Two of these drive the rollers that pinch rice into balls; 600 a year. Each overhangs forward from a gearbox into a zone washed daily.

Distances are in mm from the rear face of the front bearing, forward positive.

- 608 bearings (8 bore, 7 wide): one from 0 to 7, the other from -23 to -30. The shaft sets this spacing.
- Gear, 10 bore, from -1.5 to -18.5, with a 3 mm cross pin at -14.5.
- Lip seal for an 8 mm shaft, from 8.5 to 12.5, pushed on from the front.
- Roller driver: 8 mm bore from 14.7 to 51.7, with a 3 mm cross pin at 38.7.
- Load in a jam: 3.5 N m, with 140 N sideways at 48.2; twice that if one roller alone is jammed.
- Speed: 3.3 rpm.

Bending decides. The front bearing's middle is at 3.5, so 140 N × 44.7 mm = 6.3 N m, and an 8 mm section sees 124 MPa. Stainless 303 bears that, resists wash water behind a worn seal, and turns and drills cleanly. If one roller alone is jammed, the stress doubles to about 250 MPa, which is above the least yield of soft bar, about 190. A thicker shaft wouldn't pass the 8 mm bearing. So soft bar won't do, and the shaft is turned from cold-drawn 303, ordered with a certified yield of at least 350 MPa. That covers the 280 MPa to which bending and the twist of 7 N m add up.

The shaft is 81.2 long. Between the bearings it is 9.98 across; that length of 23 gives both shoulders and the gear's seat. The bearing seats are 8.009, a light press fit.

Ahead of the front seat the diameter falls to 7.98, so the bearing slides freely until it reaches its seat. The first 8.5 at the tip are 7.7, which leads seal and driver on. The seal's lip must then slide over the front cross hole, where sharp edges would cut it. So both mouths of that hole are rounded to a radius of 0.3, and polished before the seal goes on.

Two 3 mm cross holes, 12 and 65.2 from the tip, take the pins.

The model, in CadQuery:

```python
"""Forming shaft. Its origin is the middle of its front tip, with z to the rear; the brief's datum lies at z = 50.7.

The product's y, in which places along the shaft are given, also runs to the rear, with the tip at 50."""

import cadquery as cq

BACK_PLATE_Y = 79
BACK_PLATE_T = 8
SHEET = 1.2
BULKHEAD_Y = BACK_PLATE_Y + BACK_PLATE_T
CARRIER_Y, CARRIER_T = BULKHEAD_Y + SHEET, 12
GAP_Y, GAP = CARRIER_Y + CARRIER_T, 24
REAR_Y = GAP_Y + GAP
PINION_FACE = 10
HUB_D = 20
HUB_L = 8
PIN_D = 3
SHAFT_D = 8
COLLAR_SHAFT_D = 10
SEAT_PLAY = 0.02
SEAT_GRIP = 0.009
SEAT_RAMP = 0.4
BEARING_608 = (8, 22, 7)
BEARING_PROUD = 0.5
SHOULDER_Y, REAR_SHOULDER_Y = GAP_Y + BEARING_PROUD, REAR_Y - BEARING_PROUD
PINION_L = BEARING_PROUD + PINION_FACE + HUB_L
HUB_END_Y = SHOULDER_Y + PINION_L
TRAIN_PIN_Y = HUB_END_Y - HUB_L / 2
FORM_TIP_Y = 50
DRIVE_PIN_Y = 62


def stepped(*steps, edge=0.4):
    """The (radius, z) corners of a turned piece from its (diameter, end z) steps, with both ends chamfered and a ramp up to each seat."""
    corners, z = [], 0
    for k, (d, end) in enumerate(steps):
        lead_in = lambda other: SEAT_RAMP * any(0 < size - d < 0.3 for size, _ in other)
        corners, z = corners + [(d / 2, z + lead_in(steps[:k][-1:])), (d / 2, end - lead_in(steps[k + 1:k + 2]))], end
    (r0, z0), (r1, z1) = corners[0], corners[-1]
    return [(0, z0), (r0 - edge, z0), (r0, z0 + edge), *corners[1:-1], (r1, z1 - edge), (r1 - edge, z1), (0, z1)]


def shaft_profile(tip, *steps):
    """A shaft from its tip through (diameter, end) steps at the product's y; its origin is the tip."""
    return stepped(*[(d, y - tip) for d, y in steps])


SEAT_D, SLIP_D, MIDDLE_D = SHAFT_D + SEAT_GRIP, SHAFT_D - SEAT_PLAY, COLLAR_SHAFT_D - SEAT_PLAY
SEAT_Y, REAR_SEAT_Y = SHOULDER_Y - BEARING_608[2] - 0.3, REAR_SHOULDER_Y + BEARING_608[2] + 0.5
NOSE_D, NOSE_L = 7.7, 8.5  # leads seal and driver onto the forming shaft
MOUTH_R = 0.3  # at the front cross hole, polished, so that it doesn't cut the seal's lip
FORM_SHAFT = shaft_profile(FORM_TIP_Y, (NOSE_D, FORM_TIP_Y + NOSE_L), (SLIP_D, SEAT_Y), (SEAT_D, SHOULDER_Y), (MIDDLE_D, REAR_SHOULDER_Y), (SEAT_D, REAR_SEAT_Y))
FORM_SHAFT_HOLES = [(0, y - FORM_TIP_Y) for y in (DRIVE_PIN_Y, TRAIN_PIN_Y)]

# Cold-drawn stainless 303 with a certified yield of at least 350 MPa; soft bar would bend if one roller alone jammed
piece = cq.Workplane("XZ").polyline(FORM_SHAFT).close().revolve(360, (0, 0, 0), (0, 1, 0))
piece = piece.cut(cq.Workplane("XZ").pushPoints(FORM_SHAFT_HOLES).circle(PIN_D / 2).extrude(HUB_D, both=True))

# Round both mouths of the front cross hole
front_z = FORM_SHAFT_HOLES[0][1]
result = (
    piece.edges()
    .filter(lambda e: e.geomType() != "LINE" and abs(e.Center().z - front_z) < PIN_D / 2 + 0.1)
    .fillet(MOUTH_R)
)
```
